Fixed foot of a robot arm. It holds the turning drive and takes in all cables. Datum: centre of the mounting face, x forward, z up.
- Mounting: four M16 on a 260 mm square; 16 mm dowels at (132, ±100), and a 12 mm dowel hole at (-100, 132), which this robot's pedestal leaves empty.
- Gear unit on the z axis: flange 159 mm seated at z = 98, body 135 mm reaching down to z = 86, turning carrier 110 mm reaching down to z = 79, twelve M6 on a 147 mm circle. Grease must stay under it.
- Turret above, its sealing face at z = 166.5; face seal 277 x 286 x 4 mm.
- A cable loop rolls round the gear unit at 122 mm radius, between z = 28 and 152.
- Rear connector plate 276 x 136 mm at x = -240, six M5 at y = ±131, z = 14, 70 and 126.
- A 28 mm stop pin at (-97, 0) takes 43 kN at z = 134.
- Also fixed to it: a service hatch 48 x 130 mm centred on (-206, -45) at z = 138, two M5 112 mm apart; the loop's plastic guide at z = 15, three M6 on a 200 mm circle; the loop's clip at z = 17, one M6 at (-59, -84); the grease hose's union, M10 x 1; a zero plate 26 x 10 mm at (-214, -126.5, 166); an M4 earth screw and an M6 drain filter.
- Tilting moment up to 6 kN m. Welding dust.
- 3,000 a year.

This piece doesn't move, so weight is no burden, and it needs a ring-shaped room, a connector box and a closed grease pan in one body. I cast it in grey iron, with sand cores for the rooms.

The foot is 300 mm square and 22 mm thick. A drum with a wall of about 9 mm rises to z = 165, which leaves 1.5 mm under the turret for the seal's lip. Inside it a separate boss carries the gear unit. Between boss and drum there is a ring some 54 mm wide for the cable loop. The boss is closed below by a 12 mm floor, so the grease stays in.

The stop pin gets its own pillar, about 63 x 70 mm, joined to the boss, with a socket 52 mm deep. An 8 mm hole from below lets a bent pin be driven out. Outer walls have 1.2° of draft, and the main seats carry 3 mm of stock for milling.

The part in CadQuery (millimetres):

```python
"""Base."""

import math
import cadquery as cq


def polar(radius, angles, centre=(0, 0)):
    """Spots on a circle, at these angles."""
    return tuple((centre[0] + radius * math.cos(math.radians(a)), centre[1] + radius * math.sin(math.radians(a))) for a in angles)


def grid(du, dv, centre=(0, 0)):
    return tuple((centre[0] + i * du / 2, centre[1] + j * dv / 2) for i, j in ((1, 1), (-1, 1), (-1, -1), (1, -1)))


def oblong(u0, u1, v0, v1, radius=0):
    return [(u0, v0, radius), (u1, v0, radius), (u1, v1, radius), (u0, v1, radius)]


PITCH = {3: 0.5, 4: 0.7, 5: 0.8, 6: 1, 8: 1.25, 10: 1, 12: 1.75, 16: 2, 20: 1.5, 30: 1.5, 36: 1.5}  # M10 and M20 to M36 are the fine threads of plugs and glands
CLEAR = {3: 3.4, 4: 4.5, 5: 5.5, 6: 6.6, 8: 9, 10: 11, 16: 18}
STOCK = 3
LEAD_IN = 0.5
SLIP = 0.04
CASE_FLANGE = (76, 92)
CASE_END = 104
REDUCER_BODY_D, REDUCER_CASE_SPOTS = 135, polar(73.5, range(15, 360, 30))
BASE_SIDE, BASE_FOOT, BASE_BOLTS = 300, 22, grid(260, 260)
BASE_DOWELS, BASE_SMALL_DOWEL = ((132, 100), (132, -100)), ((-100, 132),)
DRUM_R, DRUM_H, DRUM_WALL, BASE_FLOOR = 149, 165, 10, 12
DRUM_SEAL = (277, 286, 4)
BOX_REAR, BOX_FRONT, BOX_HALF, BOX_NECK, BOX_H = -240, -162, 141, 104, 140
SWIVEL_MOTOR_Z = 190
SWIVEL_SEAT_Z = SWIVEL_MOTOR_Z - CASE_FLANGE[1]
SWIVEL_STOP, SWIVEL_STOP_Z, STOP_PIN_D, STOP_PIN_SOCKET = (-97, 0), 62, 28, 52
SWIVEL_INLET = ("-X", -70, (38, 79))  # grease comes by a hose from the connector plate
BASE_EARTH_AT, BASE_DRAIN = ("-X", -138, (0, 50)), ((-205, 105),)
LOOP_R = 122
BASE_CLIP_ANGLE = 235
BASE_CLIP_Z = 17
GUIDE_Z = 15
GUIDE_SCREWS = polar(100, (270, 350, 70))
BIG_CLIP = (18, 20, 6)
GASKET_T, GASKET_SEAT = 1, BOX_REAR + 0.8  # squeezed by a fifth
PLATE_SCREWS = tuple((y, z) for y in (-131, 131) for z in (14, 70, 126))
HATCH_AT = (-206, -45)
HATCH_Z = BOX_H - 2
HATCH_SEAT, HATCH_OPENING = HATCH_Z - 0.8 * GASKET_T, (32, 92)
HATCH_HOLES = ((0, -56), (0, 56))
ZERO_PLATE, ZERO_PITCH = (26, 10, 2), 14
BASE_ZERO = ("-X", -214, (-126.5, 166), 90)


def way(side):
    return -1 if side[0] == "-" else 1


def on(side, level, spot=(0, 0), turn=0):
    """A place whose z points to that side."""
    u, v = spot
    if side[-1] == "X":
        plane = cq.Plane(origin=(level, u, v), xDir=(0, 1, 0), normal=(way(side), 0, 0))
    else:
        plane = cq.Plane(origin=(u, v, level), xDir=(1, 0, 0), normal=(0, 0, way(side)))
    return cq.Location(plane) * cq.Location((0, 0, 0), (0, 0, 1), turn)


def shifted(spots, by):
    return tuple((u + by[0], v + by[1]) for u, v in spots)


def neighbours(corners):
    """Each corner with its radius and the directions in which the outline comes and goes."""
    for before, here, after in zip([corners[-1], *corners], corners, [*corners[1:], corners[0]]):
        p = cq.Vector(*here[:2])
        yield p, here[2], (p - cq.Vector(*before[:2])).normalized(), (cq.Vector(*after[:2]) - p).normalized()


def corner_arcs(corners):
    """Start, middle and end of each rounded corner."""
    arcs = []
    for p, radius, come, go in neighbours(corners):
        half = math.acos(max(-1, min(1, come.dot(go)))) / 2
        leg = radius * math.tan(half)
        middle = p + (go - come).normalized() * (radius * (1 / math.cos(half) - 1)) if radius else p
        arcs.append([(q.x, q.y) for q in (p - come * leg, middle, p + go * leg)])
    return arcs


def outline(workplane, corners):
    """The closed wire through corners (u, v, radius)."""
    arcs = corner_arcs(corners)
    wire = workplane.moveTo(*arcs[-1][2])
    for (start, middle, end), corner in zip(arcs, corners):
        wire = wire.lineTo(*start)
        if corner[2]:
            wire = wire.threePointArc(middle, end)
    return wire.close()


def pad(axis, corners, start, end, draft=0, edge=0):
    """Extrudes an outline from one level to another, with draft and a rounded far edge."""
    workplane = cq.Workplane({"X": "YZ", "Z": "XY"}[axis[-1]]).workplane(offset=start)
    feature = outline(workplane, corners).extrude(end - start, taper=draft)
    if edge:
        far = (">" if end > start else "<") + axis[-1]
        feature = feature.faces(far).edges().fillet(edge)
    return feature


def spun(corners, places=(cq.Location(),)):
    """Revolves corners (r, z) or (r, z, radius) about the z of each place."""
    feature = outline(cq.Workplane("XZ"), [(*c, 0)[:3] for c in corners]).revolve(360, (0, 0, 0), (0, 1, 0))
    solid = feature.solids().val()
    return cq.Workplane("XY").newObject([solid.moved(place) for place in places])


def boss(spots, d, start, end, draft):
    """Round bosses of diameter d at their start."""
    height = end - start
    tip = d / 2 - height * math.tan(math.radians(draft))
    return spun([(0, 0), (d / 2, 0), (tip, height), (0, height)], [on("+Z", start, spot, 17) for spot in spots])


def tap_drill(d):
    return round(d - PITCH[d], 1)


def hole_section(d, depth, kind):
    """Half the section of a hole, downward from its mouth. A tapped hole is drilled 2.5 pitches deeper than its thread."""
    r = d / 2
    if kind == "tap":
        core, drilled = tap_drill(d) / 2, depth + 2.5 * PITCH[d]
        return [(0, 0), (r, 0), (r, -depth), (core, -depth), (core, -drilled), (0, -drilled - core * math.tan(math.radians(20)))]
    return [(0, 0), (r, 0), (r, -depth), (0, -depth - r * math.tan(math.radians(20)) * (kind != "counterbore"))]


def flat(side, corners, top, floor):
    """The cutter of a milled face."""
    return pad(side, corners, floor, top)


def seat(side, spot, d, top, floor, lead=0):
    """The cutter of a bored seat."""
    r, depth = d / 2, abs(top - floor)
    mouth = [(r + lead, 0), (r, -lead)] if lead else [(r, 0)]
    return spun([(0, 0), *mouth, (r, -depth), (0, -depth)], [on(side, top, spot, 11)])


def holes(side, spots, d, top, depth, kind="drill"):
    """The cutters of a pattern of holes."""
    return spun(hole_section(d, depth, kind), [on(side, top, spot, 11) for spot in spots])


def grease_way(side, level, spot, depth):
    """A spot face and thread for the M10 x 1 union of the grease hose, and the drilling to the grease room."""
    return [
        holes(side, [spot], 16, level + 12 * way(side), 12, "counterbore"),  # plug face
        holes(side, [spot], tap_drill(10), level, depth),  # grease way
        holes(side, [spot], 10, level, 10, "tap"),  # plug thread
    ]


def earth_screw(side, level, spot):
    return holes(side, [spot], 4, level, 12, "tap")


def zero_screws(spot, turn):
    return polar(ZERO_PITCH / 2, (turn, turn + 180), spot)


def zero_seat(side, level, spot, turn):
    length, width = ZERO_PLATE[0] + 8, ZERO_PLATE[1] + 3
    corners = [(*corner, 3.5) for corner in grid(*((width, length) if turn else (length, width)), spot)]
    return [
        flat(side, corners, level + 10 * way(side), level),  # zero plate seat
        holes(side, zero_screws(spot, turn), 3, level, 9, "tap"),  # zero plate screws
    ]


BASE_CLIP_SCREW = polar(LOOP_R - BIG_CLIP[1], [BASE_CLIP_ANGLE])
HATCH_SCREWS = shifted(HATCH_HOLES, HATCH_AT)
BASE_CUTS = [
    flat("-Z", oblong(BOX_REAR - 45, 195, -195, 195, 32), -STOCK, 0),  # mounting face
    holes("-Z", BASE_BOLTS, CLEAR[16], 0, BASE_FOOT + 2),  # bolt holes
    holes("-Z", BASE_DOWELS, 16, 0, BASE_FOOT + 6, "ream"),  # dowel holes
    holes("-Z", BASE_SMALL_DOWEL, 12, 0, BASE_FOOT + 6, "ream"),  # small dowel hole
    holes("-Z", [SWIVEL_STOP], 8, 0, SWIVEL_STOP_Z - STOP_PIN_SOCKET),  # drift hole
    holes("-Z", BASE_DRAIN, 6, 0, BASE_FLOOR + 2, "tap"),  # drain
    flat("+Z", oblong(-160, 160, -160, 160, 150), DRUM_H + STOCK, DRUM_H),  # drum rim
    seat("+Z", (0, 0), DRUM_SEAL[1], DRUM_H, DRUM_H - DRUM_SEAL[2], LEAD_IN),  # seal seat
    holes("+Z", BASE_BOLTS, 32, BASE_FOOT + 2, 4, "counterbore"),  # bolt faces
    seat("+Z", (0, 0), 170, SWIVEL_SEAT_Z + STOCK + 1, SWIVEL_SEAT_Z),  # reducer face
    seat("+Z", (0, 0), REDUCER_BODY_D + SLIP, SWIVEL_SEAT_Z, SWIVEL_MOTOR_Z - CASE_END - 1, 1),  # reducer pilot
    holes("+Z", REDUCER_CASE_SPOTS, 6, SWIVEL_SEAT_Z, 16, "tap"),  # case screws
    seat("+Z", SWIVEL_STOP, 38, SWIVEL_SEAT_Z + STOCK + 1, SWIVEL_STOP_Z),  # stop face
    seat("+Z", SWIVEL_STOP, STOP_PIN_D, SWIVEL_STOP_Z, SWIVEL_STOP_Z - STOP_PIN_SOCKET, LEAD_IN),  # stop socket
    holes("+Z", BASE_CLIP_SCREW, 24, BASE_CLIP_Z + STOCK + 1, STOCK + 1, "counterbore"),  # clip face
    holes("+Z", BASE_CLIP_SCREW, 6, BASE_CLIP_Z, 10, "tap"),  # clip screw
    holes("+Z", GUIDE_SCREWS, 24, GUIDE_Z + STOCK + 1, STOCK + 1, "counterbore"),  # guide faces
    holes("+Z", GUIDE_SCREWS, 6, GUIDE_Z, 8, "tap"),  # guide screws
    flat("+Z", oblong(HATCH_AT[0] - 26, HATCH_AT[0] + 26, HATCH_AT[1] - 67, HATCH_AT[1] + 67, 12), BOX_H + 1, HATCH_SEAT),  # hatch face
    flat("+Z", [(*corner, 12) for corner in grid(*HATCH_OPENING, HATCH_AT)], HATCH_SEAT, BOX_H - 14),  # hatch opening
    holes("+Z", HATCH_SCREWS, 5, HATCH_SEAT, 12, "tap"),  # hatch screws
    flat("-X", oblong(-185, 185, -40, 180, 32), GASKET_SEAT - 2 * STOCK, GASKET_SEAT),  # connector face
    holes("-X", PLATE_SCREWS, 5, GASKET_SEAT, 11, "tap"),  # plate screws
    *grease_way(*SWIVEL_INLET, 28),
    holes("-X", BASE_EARTH_AT[2:], 24, BASE_EARTH_AT[1] - STOCK - 1, STOCK + 1, "counterbore"),  # earth face
    earth_screw(*BASE_EARTH_AT),
    *zero_seat(*BASE_ZERO),
]


def base_outside():
    rear = GASKET_SEAT - 2 * STOCK
    half = BASE_SIDE / 2 + 0.5
    box = [(-60, BOX_NECK, 0), (BOX_FRONT, BOX_NECK, 10), (BOX_FRONT, BOX_HALF, 12), (rear, BOX_HALF, 9)]
    drum = [(0, -STOCK), (220, -STOCK), (220, BASE_FOOT), (DRUM_R, BASE_FOOT, 12), (DRUM_R - 3, DRUM_H + STOCK), (0, DRUM_H + STOCK)]
    return (
        spun(drum, [cq.Location((0, 0, 0), (0, 0, 1), 180)])
        .intersect(pad("Z", oblong(-half, half, -half, half, 18), -STOCK, DRUM_H + 10, 1.2))
        .union(pad("Z", box + [(x, -y, r) for x, y, r in box[::-1]], -STOCK, BOX_H, 1.2, 4))
        .union(pad("Z", oblong(-218, -178, -137, -116, 4), BOX_H - 4, 180, 3, 2))  # zero mark
    )


def base_room():
    """The ring for the cable loop, the connector box and the grease cavity"""
    inner = DRUM_R - DRUM_WALL
    top = SWIVEL_SEAT_Z + STOCK
    room = spun([(0, 72), (61, 72, 5), (62, top), (84, top), (86, BASE_FLOOR, 5), (inner + 1, BASE_FLOOR, 6), (inner - 2, DRUM_H + 30), (0, DRUM_H + 30)])
    box = [(-95, BOX_NECK - 10, 0), (BOX_FRONT - 11, BOX_NECK - 10, 14), (BOX_FRONT - 11, BOX_HALF - 18, 8), (BOX_REAR - 30, BOX_HALF - 18, 8)]
    for end in (BASE_FLOOR, BOX_H - 11):
        room = room.union(pad("Z", box + [(x, -y, r) for x, y, r in box[::-1]], BOX_H / 2, end, edge=4))
    return (
        room
        .cut(pad("Z", oblong(-135, -72, -35, 35, 16), 0, SWIVEL_STOP_Z + STOCK, 1))  # the stop's pillar
        .cut(pad("X", oblong(-8, 8, 0, BASE_EARTH_AT[2][1] + 8, 7), -110, BASE_EARTH_AT[1] - STOCK, 3))
        .cut(boss(BASE_CLIP_SCREW, 21, 0, BASE_CLIP_Z + STOCK, 3))
        .cut(boss(GUIDE_SCREWS, 21, 0, GUIDE_Z + STOCK, 3))
    )


def base_casting():
    return base_outside().cut(base_room()).cut(base_hollow())


def base_hollow():
    return spun([(0, -STOCK - 1), (74, -STOCK - 1), (68, 60, 12), (0, 60)])


result = base_casting()
for cutter in BASE_CUTS:
    result = result.cut(cutter)
```
